Teams bolt arms and lifts to the top of a robot chassis. This part gives them a mounting place that can be moved along the chassis.

It bridges two level flanges. Each has a row of 3.8 mm holes at 16 mm pitch, and the rows are 48 mm apart. Across the flanges, it must stay within 33 mm of the line midway between the rows.

What it must offer:
- #6 holes on the same 16 mm grid
- a four-hole, 16 mm circle in the middle, with 6 mm holes
- an upright face with four #6 holes at 16 mm pitch
- 120 N carried in the middle, if one plate takes the whole payload

Screw heads with 8 mm washers need flat seats. Volume is 3,200 a year.

A flat plate with one folded lip gives both mounting faces in a single piece. I use 2.29 mm 5052-H32, laser-cut and folded once.

The plate is 62 mm wide across the flanges, inside the 66 mm allowed, and 66 mm long. Twelve #6 holes form the outer ring of a 4 × 4 grid. The corner four land on the flanges' rows, 48 mm apart. The inner four grid places give way to the 16 mm circle.

With 120 N in the middle of the 48 mm span, the moment is 1,440 N mm. The section through two 6 mm holes has a modulus of 54 × 2.29²/6 = 47 mm³, so the stress is about 30 MPa, low for this alloy even before the lip helps.

The lip's back stands 35 mm from the centre. That leaves the 8 mm washers at 24 mm on flat metal, 2.4 mm short of the bend. The lip is 14.5 mm high with its holes 9.5 mm up.

The model, in OpenSCAD:

```openscad
// Top plate. Origin: the middle of the hole pattern on the underside. The lip stands at +y.

$fn = 96;

SHEET = 2.29;  // 0.090 in
BEND_R = SHEET;
BEND_ZONE = BEND_R + SHEET;
GRID = 16;
GRID_HOLE = 3.81;  // clears a #6 screw
CORNER_R = 3;
// width; from the middle to the free edge and to the back of the lip
TOP_W = 62;
TOP_FREE = 31;
TOP_BACK = 35;
LIP_H = 14.5;
LIP_ROW = 9.5;
TOP_CORNER_R = 5;
TOP_HOLE = 6;
HUB_CIRCLE = 16;  // the standard hub pattern: four #6-32 threads
EPS = 0.01;

function polar(radius, angle) = radius * [cos(angle), sin(angle)];

function grid_row(count) = [for (k = [0 : count - 1]) GRID * (k - (count - 1) / 2)];

TOP_HOLES = [for (x = grid_row(4), y = grid_row(4)) if (max(abs(x), abs(y)) > GRID) [x, y]];
TOP_CIRCLE = [for (k = [0 : 3]) polar(HUB_CIRCLE / 2, 90 * k)];

// Section of the plate and its lip, as (y, z).
module bent_section() {
    steps = $fn / 4;
    centre = [TOP_BACK - BEND_ZONE, BEND_ZONE];
    polygon(concat(
        [[-TOP_FREE, 0]],
        [for (k = [0 : steps]) centre + polar(BEND_ZONE, -90 + 90 * k / steps)],
        [[TOP_BACK, LIP_H], [TOP_BACK - SHEET, LIP_H]],
        [for (k = [0 : steps]) centre + polar(BEND_R, -90 * k / steps)],
        [[-TOP_FREE, SHEET]]
    ));
}

// Cutter that rounds a corner pointing to +x +y; the origin is the centre of the arc.
module corner_cut(r) {
    translate([0, 0, -EPS])
        linear_extrude(SHEET + 2 * EPS)
            difference() {
                square(r + EPS);
                circle(r);
            }
}

module hole(d) {
    translate([0, 0, -EPS])
        cylinder(h = SHEET + 2 * EPS, d = d);
}

difference() {
    rotate([90, 0, 90])
        linear_extrude(TOP_W, center = true)
            bent_section();

    for (side = [0, 1])
        mirror([side, 0, 0]) {
            translate([TOP_W / 2 - TOP_CORNER_R, TOP_CORNER_R - TOP_FREE, 0])
                mirror([0, 1, 0])
                    corner_cut(TOP_CORNER_R);
            translate([TOP_W / 2 - CORNER_R, TOP_BACK, LIP_H - CORNER_R])
                rotate([90, 0, 0])
                    corner_cut(CORNER_R);
        }

    for (p = TOP_HOLES)
        translate(p)
            hole(GRID_HOLE);
    for (p = TOP_CIRCLE)
        translate(p)
            hole(TOP_HOLE);

    for (x = grid_row(4))
        translate([x, TOP_BACK, LIP_ROW])
            rotate([90, 0, 0])
                hole(GRID_HOLE);
}
```
